The upright of a radar measuring cart: a carriage with the radar arm slides on its front, and handle, tablet, modem and mast clamp are fixed to it. Heights are from its foot plate.

- Foot plate: three M6 screws from below, 25 mm apart across the cart. Side plates 75.5 mm apart grip it up to 142 mm.
- Carriage: T-shaped slides in two tracks 50 mm apart; neck 6.3, head 11.4, 4.9 mm deep. It travels from 3 to 976 mm.
- Mast clamp on the front, 976.5 to 994.5 mm. Handle at 892 mm.
- On top: a cap with M6 screws at the same 25 mm pitch. The middle one is the tablet mount's stud, which reaches 12 mm down.
- Other brackets are fixed with M6 screws, and should be movable.

Loads: 150 N down, 621 mm ahead of the front face, or 552 mm to the side with the arm swung; 200 N down, 217 mm behind the rear face. Outdoors. 12 a year.

Slides, movable brackets and screws at 25 mm pitch all point to a stock T-slot profile. I choose 25 x 75 mm in 6063-T6, sawn to 1,000 mm so that it ends just above the mast clamp. At 12 a year a machined or welded guide could not compete.

The wide face looks forward. Its outer slots are the two tracks 50 mm apart, and the middle one stays free for a clamp. The slots are 6.5 mm at the mouth and 12 mm behind the lips, which gives the slides 0.2 and 0.6 mm of play.

This way the forward load bends the thin direction: 150 N x 634 mm = 95 N m. With a section modulus of about 3,700 mm³ that is 26 MPa, well below the alloy's yield. The swung arm loads the stiff direction.

The profile's three cores are tapped M6, 18 mm deep, at both ends for foot and cap. Nothing else is machined. It is anodised, which suits the slides.

CAD program (CadQuery, mm):

```python
"""Column."""

import cadquery as cq

CELL, SLOT, SLOT_LIP, SLOT_W, SLOT_WALL, SLOT_DEEP, CORE_D, PROFILE_R, WEB = 25, 6.5, 2, 12, 5.1, 7.75, 5, 1.5, 2  # 25-series T-slot profile
CORES, CORE_TAP = (-CELL, 0, CELL), 18
COLUMN_L = 1000


def place(x, turn=0):
    return cq.Location((x, 0, 0), (0, 0, 1), turn)


def profile(cells):
    """The section of the T-slot profile, cells wide along x."""
    face, floor = CELL / 2, CELL / 2 - SLOT_DEEP
    floor_half = SLOT_W / 2 - (SLOT_DEEP - SLOT_WALL)
    middles = [(k - (cells - 1) / 2) * CELL for k in range(cells)]
    groove = [(SLOT / 2, face + 1), (SLOT / 2, face - SLOT_LIP), (SLOT_W / 2, face - SLOT_LIP), (SLOT_W / 2, face - SLOT_WALL), (floor_half, floor)]
    groove += [(-x, y) for x, y in groove[::-1]]
    wall = face - SLOT_W / 2 - WEB
    void = [(wall, face - WEB), (wall, face - SLOT_WALL - 0.8), (SLOT_DEEP, floor_half)]
    void += [(x, -y) for x, y in void[::-1]]
    void += [(-x, y) for x, y in void[::-1]]
    mouths = [place(x, turn) for x in middles for turn in (0, 180)] + [place(middles[0], 90), place(middles[-1], -90)]
    return (
        cq.Sketch()
        .rect(cells * CELL, CELL)
        .vertices()
        .fillet(PROFILE_R)
        .reset()
        .push(mouths)
        .polygon(groove + groove[:1], mode="s")
        .reset()
        .push([(x - face, 0) for x in middles[1:]])
        .polygon(void + void[:1], mode="s")
        .reset()
        .push([(x, 0) for x in middles])
        .circle(CORE_D / 2, mode="s")
        .reset()
    )


column = cq.Workplane("XY").placeSketch(profile(3)).extrude(COLUMN_L)
for end in (">Z", "<Z"):
    column = column.faces(end).workplane(origin=(0, 0, 0)).pushPoints([(x, 0) for x in CORES]).hole(6, CORE_TAP)

result = column
```
